At the robot's waist the main cable has an in-line connector, and it needs a holder so that it doesn't swing about when the body moves. It should go in and out by hand from the front, without tools.

Datum is an M3 threaded hole in a flat, level metal floor; x is to the robot's left, y to the rear, z up. The connector half to be held is 8 mm high, 14 wide in y and 15 long. Its centre is at x = −1, y = −16, z = 21. The cable's line runs in the x-z plane and rises 25 degrees toward +x. The other half, of the same size, is plugged on at the lower end, and the cable is 7 mm thick. A metal wall stands at x = 17.

The only load is the cable's own pull. Quantity: 100 a year.

A tilted pocket with a snap lip would need a slide in a mould, and 100 a year won't pay for that. I print it in PA12, which is also tough enough to flex.

A 10 mm long cradle holds the connector from below, behind and above, and is open to the front. The pocket is 14.2 mm deep and 8.1 high, so it has 0.1 to 0.2 mm of play. The upper arm is 1.6 mm thick and ends in a barb that overlaps the connector by 0.5 mm. Over the arm's 14.2 mm length that bends it by 1.5 × 1.6 × 0.5 / 14.2² = 0.6% strain, which PA12 takes many times over. The barb's inner face is square, so a pull alone doesn't free the connector: a fingernail first lifts the arm's tip, which stands 2 mm in front of it, by 0.5 mm. That takes about 3 N.

The cradle's post runs down to the floor, and a 5 mm foot beside it takes an M3x10 screw. The part stops 4 mm short of the metal wall.

In a pocket that is open at both ends, the cable's pull could slide the connector along the cable's line, and 13 mm downhill it would be out. So the back wall runs on behind both halves, with a 2 mm thick lip at each end. The lips stand 30.4 mm apart, for the 30 mm of the joined connector, and reach 2.5 mm over the end faces, 1 mm clear of the cable. Even a pull of 20 N, all at a lip's tip, bends it with only 20 × 2.6 / (8.1 × 2² / 6) = 10 MPa.

The foot runs 12 mm along the post's side. One that was 3 mm thick and started 9 mm further back would meet the post only at a corner, 4.7 mm wide. A thumb that pushes the connector home with 20 N, 21 mm above the floor, would bend it with 20 × 21 / (4.7 × 3² / 6) = 60 MPa, and PA12 breaks at about 48. The weakest section of the 5 mm foot is beside the screw's hole, 9 − 3.4 = 5.6 mm wide, and there the same push gives 20 × 21 / (5.6 × 5² / 6) = 18 MPa.

The model, in CadQuery:

```python
"""Plug saddle. Stands on the metal floor; the connector of the trunk, the main cable, snaps in from the front.
The axes run as in the brief, but the origin is the robot's: the M3 hole opens at x = 35, y = 18, z = 923.5."""

import math
import cadquery as cq

WAIST_Z = 1020
M3_CLEAR = 3.4
THIGH_X = 52  # the metal wall's face
FORK_FOOT_Z, FORK_FOOT = 913.5, 10  # the metal floor's underside and thickness
# each half of the in-line connector between waist yaw and pitch; z runs along the trunk
TRUNK_PLUG = (8, 14, 15)
TRUNK_PLUG_AT = cq.Plane(cq.Location((13.5, 2, 935), (0, 1, 0), 65))
SADDLE_BOLT, SADDLE_FOOT, SADDLE_BARB = (35, 18), 5, 0.5
SADDLE_LIP = (2, 2.5)  # a lip's thickness, and its reach over the connector's end face

(high, wide, length), floor, (x, y) = TRUNK_PLUG, FORK_FOOT_Z + FORK_FOOT, SADDLE_BOLT
top, back, front = -high / 2 - 0.1, wide / 2 + 0.1, -wide / 2 - 0.1
(lip, reach), near, far = SADDLE_LIP, -0.2, 2 * length + 0.2  # the lips' inner faces, along the trunk

saddle = (
    cq.Workplane(TRUNK_PLUG_AT)
    .workplane(offset=length + 2)
    .moveTo(30, front - 2)
    .lineTo(30, back + 3)
    .lineTo(top - 1.6 + 1.5, back + 3)
    .tangentArcPoint((top - 1.6, back + 3 - 1.5), relative=False)
    .lineTo(top - 1.6, front - 2)
    .lineTo(top - 0.4, front - 2)
    .lineTo(SADDLE_BARB - high / 2, front - 0.3)
    .lineTo(SADDLE_BARB - high / 2, front)
    .lineTo(top, front)
    .lineTo(top, back)
    .lineTo(high / 2, back)
    .lineTo(high / 2, front - 2)
    .close()
    .extrude(10)
)

# The back wall runs on behind both halves of the connector; a lip at each end, beside the cable, stops them along the trunk
for (y0, y1), (z0, z1) in (
    ((back, back + 3), (near - lip, far + lip)),
    ((wide / 2 - reach, back), (near - lip, near)),
    ((wide / 2 - reach, back), (far, far + lip)),
):
    saddle = saddle.union(
        cq.Workplane(TRUNK_PLUG_AT)
        .workplane(offset=z0)
        .moveTo(top, y0)
        .box(high / 2 - top, y1 - y0, z1 - z0, centered=False)
    )

saddle = saddle.intersect(
    cq.Workplane("XY", origin=(0, -20, floor)).box(THIGH_X - 4, 50, WAIST_Z - floor, centered=False)
)

# The foot tapers round the bolt; its sides are tangent to the round end
foot_r = 4.5
right = math.atan2(18, -6) - math.asin(foot_r / math.hypot(18, 6))
left = math.atan2(-18, -4) + math.asin(foot_r / math.hypot(18, 4))
foot = (
    cq.Workplane("XY", origin=(0, 0, floor))
    .moveTo(x - 4, y - 18)  # it runs along the post's side
    .lineTo(x + 6, y - 18)
    .lineTo(x + foot_r * math.sin(right), y - foot_r * math.cos(right))
    .threePointArc((x, y + foot_r), (x + foot_r * math.sin(left), y - foot_r * math.cos(left)))
    .close()
    .extrude(SADDLE_FOOT)
)
bolt_hole = cq.Workplane("XY", origin=(x, y, floor)).circle(M3_CLEAR / 2).extrude(SADDLE_FOOT)

result = saddle.union(foot).cut(bolt_hole)
```
